The upper surface of a drone's left wing runs from 110 to 1,133 mm from the centre line. Its chord tapers from 243 to 159 mm; the section is 15% thick with 4% camber. Beneath lie a spar at 28% of the chord, stringers and ribs, which leave no flat panel wider than 46 mm. The aileron hangs on a tape behind 74% of the chord, from 617 mm outward.

Two 12 mm pillars come up through the surface 389 mm out, 31 mm ahead of the datum and 92 behind. The datum is a line straight across the drone, 83 mm behind the leading edge at the wing's inner end and 32 mm behind it at the outer. Two 2.2 mm latch screws enter 117 and 129 mm out, 29 mm ahead. Air load reaches 1 kPa, and sun can heat the skin 30 °C above the plywood frame. We build 100 a year.

A smooth shell a metre long and under 30 mm deep suits vacuum forming. I form ABS in a hollow tool, so that the outer face takes the tool's contour, and rout the edges and openings afterwards.

The wall is 1.3 mm throughout. Heat sets it: held by the cooler frame, the skin sees about 2,200 MPa x 90e-6 x 30 = 5.9 MPa. A 46 mm panel of 1.3 mm buckles at 3.6 x 2,200 x (1.3 / 46)² = 6.3 MPa, which leaves 0.4 MPa to spare in full sun. At 1.15 mm it would bear only 5 MPa, 0.9 short, and at 1.05 mm only 4.1. The air load bends the same panel to only about 0.9 MPa. The frame, and the wing tip's spigot that is glued in at the outer end, must leave room for this wall and 0.2 mm of glue: I ask their designers to keep their upper faces 1.5 mm under the skin's outer face.

The front edge ends at the chord line, where it meets the lower skin. The aileron's bay is cut 0.6 mm ahead of the hinge line, with 1.5 mm corners. Holes of 13.5 mm clear the pillars, and holes of 4 mm clear the latch's screws.

CAD program (FreeCAD, mm):

```python
"""Left top skin."""

import math
import FreeCAD as App
import Part
from FreeCAD import Vector

SEAM = 0.09  # half the bond line between two formed halves
FIT = 0.15  # left free at each end of the skin
WING_ROOT, WING_END = 110, 1133
WING_LEAD, WING_TRAIL = (83, 32), (-160, -127)
WING_SHAPE = (0.15, 0.04, 2.6)
WING_FLAP = (617, 1133)
WING_DROP = 14
DIHEDRAL = 0.85
INCIDENCE = 3.3
WING_WALL = 1.3  # throughout, so that no panel between the stringers buckles in full sun
HINGE_U = 0.74
HINGE_GAP = 0.6
LATCH_Y = 29
LATCH_SCREWS = (117, 129)
BOOM_X = 391
BOOM_DROP = 39
CANT = 2
BOOM_SCREWS = ((30, 55.5, 30), (-93, 43.5, 20))
WING_AT = App.Placement(
    Vector(0, 0, -WING_DROP),
    App.Rotation(Vector(0, 1, 0), -DIHEDRAL) * App.Rotation(Vector(1, 0, 0), INCIDENCE),
)
BOOM = App.Placement(Vector(BOOM_X, 0, -BOOM_DROP), App.Rotation(Vector(0, 1, 0), -CANT))


def bore(d, z0, z1, spot):
    return Part.makeCylinder(d / 2, z1 - z0, Vector(spot.x, spot.y, z0))


def foil_height(u, chord, thick, camber, edge):
    """Height of the upper face of a NACA four-digit section at the fraction u of its chord."""
    half = 5 * thick * (0.2969 * math.sqrt(u) - 0.126 * u - 0.3516 * u ** 2 + 0.2843 * u ** 3 - 0.1036 * u ** 4)
    mean = camber * ((0.8 * u - u * u) / 0.16 if u < 0.4 else (0.2 + 0.8 * u - u * u) / 0.36)
    return chord * (mean + half) + edge / 2 * u


def foil_points(x, nose, tail, inset=0):
    """Points of the upper face along the chord, inset under the skin."""
    chord, points = nose - tail, []
    for k in range(13):
        t = k / 12
        a, b = [Vector(x, nose - chord * s * s, foil_height(s * s, chord, *WING_SHAPE)) for s in (t, t + 1e-5)]
        way = (b - a).normalize() if t else Vector(0, 0, 1)
        points.append(a + Vector(0, -way.z, way.y) * inset)
    return points


def curve(points):
    spline = Part.BSplineCurve()
    spline.interpolate(Points=points, Parameters=[float(k) for k in range(len(points))])
    return spline.toShape()


def edges_at(x):
    share = (x - WING_ROOT) / (WING_END - WING_ROOT)
    return [a + (b - a) * share for a, b in (WING_LEAD, WING_TRAIL)]


def skin_point(x, u):
    lead, trail = edges_at(x)
    return Vector(x, lead - u * (lead - trail), foil_height(u, lead - trail, *WING_SHAPE))


def chord_share(x, y):
    lead, trail = edges_at(x)
    return (lead - y) / (lead - trail)


def flap_bay(r):
    """The cut-out for a flap, open at the trailing edge and the tip."""
    inner, outer = [skin_point(x, HINGE_U) for x in (WING_FLAP[0], WING_FLAP[1] + 20)]
    corners = [
        Vector(inner.x, inner.y + HINGE_GAP, -40),
        Vector(inner.x, inner.y - 90, -40),
        Vector(outer.x, outer.y - 90, -40),
        Vector(outer.x, outer.y + HINGE_GAP, -40),
    ]
    bay = Part.Face(Part.makePolygon(corners + corners[:1])).extrude(Vector(0, 0, 80))
    return bay.makeFillet(r, [e for e in bay.Edges if e.BoundBox.ZLength > 1])


def skin_openings():
    """Routed openings of the top skin."""
    boom_in_wing = WING_AT.inverse() * BOOM
    openings = [bore(13.5, -40, 40, boom_in_wing.multVec(Vector(0, y, seat - 1))) for y, seat, _ in BOOM_SCREWS]
    u = chord_share(WING_ROOT, LATCH_Y)
    latch = skin_point(WING_ROOT, u)
    along = (skin_point(WING_ROOT + 1, u) - latch).normalize()
    openings += [bore(4, -40, 40, latch + along * (x - WING_ROOT)) for x in LATCH_SCREWS]
    return openings


def section(x):
    outer, inner = [foil_points(x, *edges_at(x), inset) for inset in (0, WING_WALL)]
    outer[0].z = inner[0].z = SEAM
    inner[-1].y = outer[-1].y
    return Part.Wire([
        curve(outer),
        Part.makeLine(outer[-1], inner[-1]),
        curve(inner[::-1]),
        Part.makeLine(inner[0], outer[0]),
    ])


skin = Part.makeLoft([section(WING_ROOT + FIT), section(WING_END - FIT)], True, True)
skin = skin.cut(flap_bay(1.5))
for opening in skin_openings():
    skin = skin.cut(opening)

result = skin.mirror(Vector(0, 0, 0), Vector(1, 0, 0))
Part.show(result)
```
